- Marks one angle of an endlessly turning spindle by passing through a light gate once a turn.
- Datum: the spindle's axis, and the underside of the encoder disc that it hangs from.
- Disc and spindle: four M2.5 screws on a 29 mm circle come up from below; the spindle has an 18 mm bore.
- Light gate, fixed below: slot 5 mm wide, centred on 16 mm radius, 6 mm long around the turn. Its top is 5.5 mm below the datum, its slot floor 13.2 mm.
- An encoder read head stands under the disc, from 18 mm radius outward.
- Speed: 110 rpm.
- Forty needed each year.

One thin flag has to hang from a flat seat, which makes it a laser-cut and bent piece of 1 mm stainless 304. It is opaque to the gate and needs no coating.

The seat is a washer 34 mm across, 1 mm inside the read head. It shares the encoder disc's four screws, so the flag needs no fixing of its own.

The tab is 5 mm wide and bends down at 16 mm radius to 9.5 mm below the disc. It dips 4 mm into the gate and stays 3.7 mm above the slot's floor. As it swings through it keeps over 1.5 mm from both arms of the gate. The washer is cut straight at 13.3 mm on either side of the tab, so that the bend starts clear of the round edge.

CAD program (CadQuery, mm):

```python
"""Home vane."""

import cadquery as cq

CLEAR = {2: 2.4, 2.5: 2.9, 3: 3.4, 4: 4.5, 5: 5.5, 6: 6.6}  # ISO 273
VANE_T = 1
SPINDLE_BORE = 9
DISC_BOLT_R = 14.5
HOME_R, HOME_W, HOME_DROP, HOME_HUB, HOME_FLAT = 16, 5, 9.5, 17, 13.3

t, out = VANE_T, HOME_R + VANE_T / 2

flat = cq.Workplane("XY", origin=(HOME_FLAT, 0, -t)).box(HOME_HUB, 2 * HOME_HUB, t, centered=(False, True, False))

flag = (
    cq.Workplane("XZ")
    .moveTo(0, 0)
    .lineTo(0, -t)
    .lineTo(out - 2 * t, -t)
    .tangentArcPoint((out - t, -2 * t), relative=False)
    .lineTo(out - t, -HOME_DROP)
    .lineTo(out, -HOME_DROP)
    .lineTo(out, -2 * t)
    .tangentArcPoint((out - 2 * t, 0), relative=False)
    .close()
    .extrude(HOME_W / 2, both=True)
)

vane = (
    cq.Workplane("XY")
    .circle(HOME_HUB)
    .extrude(-t)
    .cut(flat)
    .union(flag)
    .faces(">Z")
    .workplane(origin=(0, 0, 0))
    .hole(2 * SPINDLE_BORE)
    .faces(">Z")
    .workplane(origin=(0, 0, 0))
    .polarArray(DISC_BOLT_R, 45, 360, 4)
    .hole(CLEAR[2.5], t)
)

result = vane
```
